Task: the disc between the azimuth spindle and the aluminium yoke of a test turntable. Heights are from the spindle's face, upward; angles from x.

Spindle: 119.9 nose through the disc, twelve M12 threads on 156, 8 mm dowel at 15°.
Yoke: underside at 19.5; eight M10 threads on 340 at ±12°, ±34° and opposite; 10 mm dowels at x = ±170, standing out 15.
Fixed cover below: top at −7, with an upright rib from 284 to 300 diameter that reaches +3.5. Splashes must not pass it.
A loose stop ring, up to 382 diameter, lies with its top at −1. Its dog stands up beside the disc, from radius 208 outward.
A limit switch at radius 128 faces up at −7. It needs a steel target at 0°, within 2 mm.

The disc passes 3.3 kN of weight and, in a stop blow, 6 kN sideways. 12 a year.

S355 plate of 25 mm, milled and then ground to 19.5, gives the yoke a flat steel seat. Plate of 20 mm may come 0.6 under size and isn't flat, so it might not clean up. The outside is 400, as wide as the dog allows with 8 mm to spare, so the soft yoke is supported broadly.

The underside has a groove from 282 to 302, 5 deep. The cover's rib stands in it by 3.5, with 1 mm at each side and 1.5 above: a labyrinth without contact.

The stop ring passes 1 mm below, so the M10 heads sink into counterbores 10.5 deep. The M12 holes go straight through, because those screws come from the yoke's side.

One yoke dowel has a reamed hole; the other has a slot pointing at it, so the 340 mm spacing needn't match exactly, yet both resist turning. An M6 thread at radius 128 takes a screw whose head, 6 high, passes the switch at 1 mm. Milling makes all of this from one blank.

The part in FreeCAD (millimetres):

```python
"""Output flange."""

import math
import FreeCAD as App
import Part
from FreeCAD import Vector

SLIP_FIT = 0.02
SLOT_RUN = 1                     # of two dowels far apart or in a jig-drilled piece, one stands in a slot that points at the other
EDGE_BREAK = 0.5                 # lead-in at the mouth of the dowel slot
SPINDLE_PILOT = 120
YOKE_PCD = 156
SPINDLE_DOWEL_ANGLE = 15
RIB_IN = 284
RIB_OUT = 300
RIB_PLAY = 2
NECK_D, NECK_T = 400, 19.5       # output flange, milled and ground from 25 plate
NECK_PCD, NECK_ANGLES, NECK_GROOVE = 340, [turn + a for turn in (0, 180) for a in (-34, -12, 12, 34)], 5
AZ_LIMIT_R = 128
METRIC = {6: {"pitch": 1, "core": 5}, 10: {"clear": 11, "counterbore": 18}, 12: {"clear": 13.5}}
UP, DOWN = Vector(0, 0, 1), Vector(0, 0, -1)


def drilled(d, spots, depth, way=DOWN):
    return [Part.makeCylinder(d / 2, depth, spot, way) for spot in spots]


def tapped(m, spots, thread, way=DOWN):
    """Blind holes are drilled three pitches deeper than their thread."""
    depth = thread + math.ceil(3 * METRIC[m]["pitch"])
    return drilled(METRIC[m]["core"], spots, depth, way) + drilled(m, spots, thread, way)


def clearance(m, spots, depth, way=DOWN, counterbore=0):
    holes = drilled(METRIC[m]["clear"], spots, depth + 0.5, way)
    if counterbore:
        holes += drilled(METRIC[m]["counterbore"], spots, counterbore, way)
    return holes


def reamed(d, spots, depth, way=DOWN):
    sink = round(d) + 0.8
    return drilled(d, spots, depth + 0.5, way) + [Part.makeCone(sink / 2, 0, sink / 2, spot, way) for spot in spots]


def polar(radius, angle, z=0):
    return Vector(radius * math.cos(math.radians(angle)), radius * math.sin(math.radians(angle)), z)


def at_angles(angles, diameter, z=0):
    return [polar(diameter / 2, a, z) for a in angles]


def bolt_circle(count, diameter, z=0, start=0):
    return at_angles([start + 360 * k / count for k in range(count)], diameter, z)


def dowel_slot(part, spot, width, depth):
    """Sinks a slot with its lead-in into the top of the part; it lies along x."""
    x, r = SLOT_RUN / 2, width / 2
    a, b, c, d = [spot + Vector(*p) for p in ((-x, -r), (x, -r), (x, r), (-x, r))]
    outline = Part.Wire([Part.LineSegment(a, b).toShape(),
                         Part.Arc(b, spot + Vector(x + r, 0, 0), c).toShape(),
                         Part.LineSegment(c, d).toShape(),
                         Part.Arc(d, spot + Vector(-x - r, 0, 0), a).toShape()])
    part = part.cut(Part.Face(outline).extrude(DOWN * depth))
    mouth = [e for e in part.Edges
             if e.BoundBox.ZMin > spot.z - 0.01 and (e.CenterOfMass - spot).Length < x + r]
    return part.makeChamfer(EDGE_BREAK, mouth)


def chamfered(profile):
    """A turned section, given as (diameter, z) or (diameter, z, chamfer), as plain corners in the XZ plane."""
    corners, points = [Vector(p[0] / 2, 0, p[1]) for p in profile], []
    for k, (corner, given) in enumerate(zip(corners, profile)):
        neighbours = corners[k - 1], corners[(k + 1) % len(corners)]
        points += [corner + (n - corner).normalize() * given[2] for n in neighbours] if len(given) > 2 else [corner]
    return points


def half_section(profile):
    points = chamfered(profile)
    return Part.Face(Part.makePolygon(points + points[:1]))


YOKE_SPOTS = bolt_circle(12, YOKE_PCD)
NECK_SPOTS = at_angles(NECK_ANGLES, NECK_PCD)
NECK_DOWEL_SPOTS = bolt_circle(2, NECK_PCD, NECK_T)
SPINDLE_DOWEL_SPOTS = at_angles([SPINDLE_DOWEL_ANGLE], YOKE_PCD)
TARGET_SPOTS = at_angles([0], 2 * AZ_LIMIT_R)
NECK_CBORE = 10.5
NECK_PROFILE = [(SPINDLE_PILOT, 0, 1), (RIB_IN - RIB_PLAY, 0), (RIB_IN - RIB_PLAY, NECK_GROOVE), (RIB_OUT + RIB_PLAY, NECK_GROOVE), (RIB_OUT + RIB_PLAY, 0),
                (NECK_D, 0, 1), (NECK_D, NECK_T, 1), (SPINDLE_PILOT, NECK_T, 1)]
NECK_HOLES = {"spindle": clearance(12, YOKE_SPOTS, NECK_T, UP),
              "yoke": clearance(10, NECK_SPOTS, NECK_T, UP, counterbore=NECK_CBORE),
              "yoke dowel": reamed(10, NECK_DOWEL_SPOTS[:1], NECK_T),
              "spindle dowel": reamed(8, SPINDLE_DOWEL_SPOTS, NECK_T, UP),
              "target": tapped(6, TARGET_SPOTS, 12, UP)}

part = half_section(NECK_PROFILE).revolve(Vector(0, 0, 0), Vector(0, 0, 1), 360)
part = part.cut([hole for holes in NECK_HOLES.values() for hole in holes]).removeSplitter()
part = dowel_slot(part, NECK_DOWEL_SPOTS[1], 10 + SLIP_FIT, 16)

result = part
Part.show(result)
```
